- Slides along the rail of an armature tester and carries the lifting stage of a gauge probe that reads the commutator from below.
- Datum: heights from the base plate; lengths leftward from the probe's upright axis, in mm.
- Rail: 45° flanks, 50 apart at height 50 and 20 apart at its top, height 65. A T-slot in its middle holds an M8 nut. The saddle is moved and clamped for each armature type.
- Stage plate: stands on edge at height 92, on a foot 5 × 35 that lies 45 to 50 from the datum. The foot has two M3 threads from below, 26 apart and 7 deep.
- The probe's 4 mm cable leaves downward on the datum axis, from height 115 at its lowest.
- Loads: about 3 N of weight and 0.7 N from the probe's spring. Readings are compared to 1 µm.
- Copper dust, light oil.
- 60 a year.

The probe must stay in the work's centre plane wherever the saddle is clamped. As the saddle belongs to the measuring path, I mill it from C45, with two 45° flanks that centre it on the rail. Its roof clears the rail's top by 2 mm, so only the flanks bear.

It is 64 mm long. The left 20 mm take the M8 clamp screw with its 19 mm washer, just clear of the stage plate. The right end stops 6 mm short of the probe's axis, so the 4 mm cable hangs past it with 4 mm to spare.

The width is 40 mm. With 1.5 mm chamfers that leaves a flat top 37 mm wide for the 35 mm plate.

A 5 mm plate on edge has no flange to screw through, so two M3 screws come up from below. Their heads sit in deep 6 mm bores with 14 mm of steel above them, and 20 mm screws then reach 6 mm into the plate.

The model, in FreeCAD:

```python
"""Saddle. x runs rightward from a point 5 mm left of the probe's axis, y backward from the rail's middle, z up from the base plate."""

import FreeCAD as App
import Part
from FreeCAD import Vector

UP, DOWN = Vector(0, 0, 1), Vector(0, 0, -1)
RIGHT = Vector(1, 0, 0)
BOTH = (-1, 1)
CLEARANCE = {3: 3.4, 4: 4.5, 5: 5.5, 6: 6.6, 8: 9}
COUNTERBORE = {3: 6, 4: 7.5, 6: 11}
RAIL_W = 50
RAIL_H = 65
RAIL_FLANK = 15  # two flanks at 45 degrees centre the saddle
RAIL_LEDGE = RAIL_H - RAIL_FLANK
SLIDER_ROOF = RAIL_H + 2  # the saddle clears the rail's top
SLIDER_ROOF_W = RAIL_W - 2 * (SLIDER_ROOF - RAIL_LEDGE)
SLIDER_LAND = 1
SADDLE_X = (-65, -1)
SADDLE_W, SADDLE_TOP, SADDLE_CHAMFER = 40, 92, 1.5
SADDLE_SCREW_X = -55
STAGE_PLATE_X = (-45, -40)
STAGE_PLATE_SCREW_Y = 13
STAGE_PLATE_SEAT = 78


def bore(shape, points, face, d, depth):
    """Flat-bottomed or through holes in the face that looks along face."""
    return shape.cut([Part.makeCylinder(d / 2, depth, Vector(*p), -face) for p in points])


def counterbore(shape, points, face, m, through, sink):
    shape = bore(shape, points, face, CLEARANCE[m], through)
    return bore(shape, points, face, COUNTERBORE[m], sink)


def slider_section(x, width, top):
    """Cross section of what rides on the rail's two flanks."""
    flank = width / 2 - SLIDER_LAND
    bottom = RAIL_LEDGE + RAIL_W / 2 - flank
    roof = SLIDER_ROOF_W / 2
    half = [(roof, SLIDER_ROOF), (flank, bottom), (width / 2, bottom), (width / 2, top)]
    points = [Vector(x, y, z) for y, z in half] + [Vector(x, -y, z) for y, z in reversed(half)]
    return Part.Face(Part.makePolygon(points + points[:1]))


saddle = slider_section(SADDLE_X[0], SADDLE_W, SADDLE_TOP).extrude(RIGHT * (SADDLE_X[1] - SADDLE_X[0]))
top_edges = [e for e in saddle.Edges if abs(e.CenterOfMass.z - SADDLE_TOP) < 1e-3]
saddle = saddle.makeChamfer(SADDLE_CHAMFER, top_edges)
saddle = bore(saddle, [(SADDLE_SCREW_X, 0, SADDLE_TOP)], UP, CLEARANCE[8], SADDLE_TOP)
saddle = counterbore(saddle, [(sum(STAGE_PLATE_X) / 2, s * STAGE_PLATE_SCREW_Y, 0) for s in BOTH], DOWN, 3, SADDLE_TOP, STAGE_PLATE_SEAT)

result = saddle
Part.show(result)
```
